Closing a toy drone's battery and guiding it into the craft from the rear is this lid's job, 200,000 a year; y runs toward the tail, z up from the ground. The tub's rim lies at z 18.3, 26.6 wide, with 1.1 pilots at (±11.0, −2.7) and (±8.3, 45.6), and under the lid are boards (tops z 16.5), a blade socket 6.8 x 4.2 centred at (−5, −8.2), a USB-C socket 8.94 x 3.26 at (4.0, −6.9), a lamp at (4.2, −2.8) and a foam pad on the cell (top z 16.2, y 20 to 40). The craft offers a channel 23.4 wide with its roof at z 23.4, ledges from y 1 to 41 (inner edges x ±10, z 20.8 to 21.8), and a sprung tooth at y 32.5 down to z 22.5 that must let go at 4 to 8 N.

The lid is moulded in ABS. A raised rail 19.6 wide runs between the ledges with 0.2 a side, and its top at z 23.2 clears the roof by 0.2.

Four tabs, each 4 long, reach 1.4 over the ledges and carry the pack. The core reaches up through a window under each tab, so these undercuts need no slides. If each window's two ends and outer side stood upright, flush with the tab's, the core would rub on the cavity there and soon flash. So these three sides flare downward from the tab by 3.5°, which widens the window by 0.12 a side at the shoulder's top. A ramp under each tab's front leads it on.

A dimple 0.75 deep at y 32.5 takes the tooth, with a 56° wall to match its holding flank. A second at y 1.7 catches the tooth when the pack is 30.8 out.

Inside, ribs behind both sockets hold the boards down when a plug is pulled. Two more squeeze the foam by 0.6, which keeps the cell down and leaves it room to swell. Screw heads sink into wells, clear of the roof.

The model, in build123d:

```python
"""Battery lid."""

from functools import cache
from math import radians, tan
from build123d import *

WALL = 1.0
GAP = 0.2  # seams and slides
DRAFT = 1.0
RIB_DRAFT = 0.6
SHUT_DRAFT = 3.5  # where core and cavity shut on each other
SIDES = (1, -1)
CLEAR_D = 1.6
WELL_D = 3.2
DECK_Z = 20.8
FLOOR_Z = DECK_Z + WALL
SKIRT_Z = 23.4
CHIN = [(-20, 5.2), (-32, 15.3), (-40.8, DECK_Z)]  # only the first z is used here: the pack's underside
BELLY_Z = CHIN[0][1]
BELLY_X = 13.6
BELLY_FOOT_X = 12.4
PACK_Y, PACK_SPLIT, PACK_SHOULDER, PACK_TOP = (-6.3, 50.3), 18.3, DECK_Z - GAP, SKIRT_Z - GAP
PACK_LEAN, PACK_CORNER, STEP_Y = 3.8, (5.5, 5.1), 42.9
RAIL_X = 9.8
TONGUE_Y = -10.3
TAB_X, TAB_L, TAB_Z, TAB_YS = 11.4, 4, FLOOR_Z + 0.1, (3.5, 38.5)
LEAD_IN = (1, 0.6)
PACK_SCREWS = [(s * x, y) for x, y in ((11.0, -2.7), (8.3, 45.6)) for s in SIDES]
LABEL, LABEL_Y, DIMPLE_YS, LAMP_AT = (15, 23), 16.5, (1.7, 32.5), (4.2, -2.8)
DIMPLE_D, DIMPLE_DEPTH = 1.9, 0.75
CELL = (20, 36, 8)
CELL_Y = 23.5
CELL_PAD = (16, 20, 2)
PACK_BOARD_X = 8.6
PACK_BOARD_Z = 15.7
CLAMP_Y = -4.65
BLADE_CLAMP_X = -6.2
PACK_PEGS, PACK_POSTS = [[(s * 6.8, y) for s in SIDES] for y in (4.2, 6.3)]
USB_AT = (4.0, -6.9)
USB = (8.94, 3.26)
BLADE_X = -5
BLADE_SOCKET = (6.8, 4.2, 6)
BOARD_T = 0.8
DETENT_FLANKS = (56, 40)


def span(middle, size):
    return middle - size / 2, middle + size / 2


def outline(points):
    """A face through the points (u, v); a third number rounds that corner."""
    with BuildSketch() as sketch:
        with BuildLine():
            Polyline(*[p[:2] for p in points], close=True)
        make_face()
        for u, v, r in (p for p in points if len(p) > 2):
            fillet(sketch.vertices().sort_by_distance((u, v, 0))[0], r)
    return sketch.face()


def block(x, y, z, draft=0.0, r=0.0):
    """A block between two x and two y at the first z, drafted inward toward the second z, with corners of radius r."""
    lean = abs(z[1] - z[0]) * tan(radians(draft))
    with BuildPart() as part:
        for level, less in zip(z, (0, lean)):
            with BuildSketch(Plane.XY.offset(level)), Locations((sum(x) / 2, sum(y) / 2)):
                size = abs(x[1] - x[0]) - 2 * less, abs(y[1] - y[0]) - 2 * less
                RectangleRounded(*size, r - less) if r else Rectangle(*size)
        loft(ruled=True)
    return part.solid()


def post(at, z, d, draft=DRAFT):
    """A round post or core pin of diameter d at the first z, drafted inward toward the second."""
    high = abs(z[1] - z[0])
    plane = Plane((*at, z[0]), x_dir=(0.6, 0.8, 0), z_dir=(0, 0, z[1] - z[0]))
    return Solid.make_cone(d / 2, d / 2 - high * tan(radians(draft)), high, plane) if draft else Solid.make_cylinder(d / 2, high, plane)


def turned(profile, at=(0, 0), seam=30):
    """The profile [(r, z), ...] revolved about an upright axis."""
    return Solid.revolve(Plane.XZ * outline(profile), 360, Axis.Z).rotate(Axis.Z, seam).translate((*at, 0))


def across(profile, x):
    """The side view [(y, z), ...] extruded between two x."""
    return Solid.extrude(Plane.YZ.offset(x[0]) * outline(profile), (x[1] - x[0], 0, 0))


def lofted(faces):
    return Solid.make_loft([face.outer_wire() for face in faces], ruled=True)


def both(*shapes):
    """The shapes on the left side and their mirror images on the right."""
    return [*shapes, *(shape.mirror(Plane.YZ) for shape in shapes)]


def well(at, seat, mouth):
    """The counterbore for a screw's head, from its mouth down to the seat, and the clearance hole beyond."""
    way, r = (1 if seat > mouth else -1), WELL_D / 2
    wide = r + abs(seat - mouth) * tan(radians(RIB_DRAFT))
    return turned([(0, mouth), (wide, mouth), (r, seat), (CLEAR_D / 2, seat), (CLEAR_D / 2, seat + way * (WALL + 0.1)), (0, seat + way * (WALL + 0.1))], at)


def pack_plan(z, inset=0.0):
    down = (PACK_TOP - z) / (PACK_TOP - BELLY_Z)
    x = BELLY_FOOT_X + (BELLY_X - 0.1 - BELLY_FOOT_X) * (z - BELLY_Z) / (DECK_Z - BELLY_Z) - inset
    front, rear = PACK_Y[0] + 0.3 * down + inset, PACK_Y[1] - PACK_LEAN * down - 1.02 * inset
    dx, dy = [size - 0.59 * inset for size in PACK_CORNER]
    return Plane.XY.offset(z) * outline([(x, front), (x, rear - dy), (x - dx, rear), (dx - x, rear), (-x, rear - dy), (-x, front)])


def socket_notch(z):
    return block(span(BLADE_X, BLADE_SOCKET[0] + GAP), (TONGUE_Y - 0.3, TONGUE_Y + BLADE_SOCKET[1] + GAP), z)


@cache
def lid_body(inset=0.0):
    """Skirt and shoulders, the raised rail and the raised rear end."""
    low, top, lean = PACK_SPLIT - inset, PACK_TOP - 1.1 * inset, RIB_DRAFT
    plan = lofted([pack_plan(PACK_SPLIT, inset + up * tan(radians(DRAFT))).translate((0, 0, up)) for up in (-2, 8)])
    with BuildPart() as part:
        add(block((-20, 20), (-20, 60), (low, PACK_SHOULDER - inset)))
        add(block((-20, 20), (STEP_Y + inset, 60), (low, top), DRAFT))
        add(plan, mode=Mode.INTERSECT)
        add(block(span(0, 2 * (RAIL_X - inset)), (TONGUE_Y + inset, STEP_Y + 2), (low, top), lean))
    return part.solid()


def tab_windows():
    """The core reaches the tabs through these. All sides but the rail's flare downward, from the height of the ramp's top, to shut on the cavity."""
    room = block((RAIL_X - 0.06, 20), (-20, 60), (PACK_SPLIT, TAB_Z))
    return both(*[block((0, TAB_X), span(y, TAB_L), (TAB_Z + LEAD_IN[1], PACK_SPLIT), -SHUT_DRAFT) & room for y in TAB_YS])


def tab(y):
    """One of the pack's left tabs, with a ramp under its front."""
    (front, rear), (long, high) = span(y, TAB_L), LEAD_IN
    return across([(front, TAB_Z + high), (front + long, TAB_Z), (rear, TAB_Z), (rear, PACK_TOP), (front, PACK_TOP)], (RAIL_X - 0.5, TAB_X))


board_top = PACK_BOARD_Z + BOARD_T
with BuildPart() as inside:
    add([post(at, (PACK_SPLIT, PACK_TOP), WELL_D + 2.4 * WALL, -RIB_DRAFT) for at in PACK_SCREWS])
    add(lid_body(WALL / 2), mode=Mode.INTERSECT)
with BuildPart() as lid:
    add(lid_body())
    add(lid_body(1.1 * WALL), mode=Mode.SUBTRACT)
    add(inside.part)
    add(tab_windows(), mode=Mode.SUBTRACT)
    add(both(*[tab(y) for y in TAB_YS]))
    add([well(at, PACK_SPLIT + WALL, PACK_TOP + 0.1) for at in PACK_SCREWS], mode=Mode.SUBTRACT)
    # a lip ahead of the USB socket and a rib behind each socket hold the boards down when a plug is pulled
    add(block((BLADE_X + BLADE_SOCKET[0] / 2 + GAP, PACK_BOARD_X), (TONGUE_Y + 0.04, TONGUE_Y + WALL + 0.08), (board_top, PACK_SPLIT + 0.3)))
    add([block(span(x, wide), span(CLAMP_Y, WALL), (board_top, PACK_TOP - 0.6), -RIB_DRAFT) for x, wide in ((USB_AT[0], 7), (BLADE_CLAMP_X, 2.6))])
    # ribs that press on the cell's pad, posts on the boards, lips that find the tub
    add([block((-7, 7), span(y, 1.2), (BELLY_Z + WALL + CELL[2] + 0.7 * CELL_PAD[2], PACK_TOP - 0.6), -RIB_DRAFT) for y in (CELL_Y + 1, CELL_Y + 12.5)])
    add([post(at, (board_top, PACK_TOP - 0.6), 1.5, -DRAFT) for at in PACK_POSTS])
    add(both(block((11.1, 12.15), span(CELL_Y - 2, 14), (PACK_SHOULDER - 0.5, PACK_SPLIT - 0.9)), block((12, 12.9), span(CELL_Y - 2, 14), (PACK_SHOULDER - 0.5, PACK_SPLIT))))
    add([post((0, y), (PACK_TOP - WALL, PACK_TOP - DIMPLE_DEPTH - WALL), 3.6, 30) for y in DIMPLE_YS])
    # openings, label recess, the seam line at the raised end, and the detent's dimples
    add(socket_notch((PACK_SPLIT - 1, PACK_TOP + 1)), mode=Mode.SUBTRACT)
    add(block(span(USB_AT[0], USB[0] + GAP), span(USB_AT[1], USB[1] + GAP), (PACK_TOP - 2, PACK_TOP + 1), r=1.3), mode=Mode.SUBTRACT)
    add(post(LAMP_AT, (PACK_TOP + 1, PACK_TOP - 2), 1.0, 0), mode=Mode.SUBTRACT)
    add(block(span(0, LABEL[0]), span(LABEL_Y, LABEL[1]), (PACK_TOP - 0.15, PACK_TOP + 0.1), -60, 0.6), mode=Mode.SUBTRACT)
    add(across([(STEP_Y - 0.9, PACK_TOP + 0.05), (STEP_Y - 0.1, PACK_TOP - GAP), (STEP_Y - 0.05, PACK_TOP + 0.05)], span(0, 2 * RAIL_X + 1)), mode=Mode.SUBTRACT)
    lean = 90 - DETENT_FLANKS[0]
    add([post((0, y), (PACK_TOP + 0.1, PACK_TOP - DIMPLE_DEPTH), DIMPLE_D + 0.2 * tan(radians(lean)), lean) for y in DIMPLE_YS], mode=Mode.SUBTRACT)

result = lid.part
```
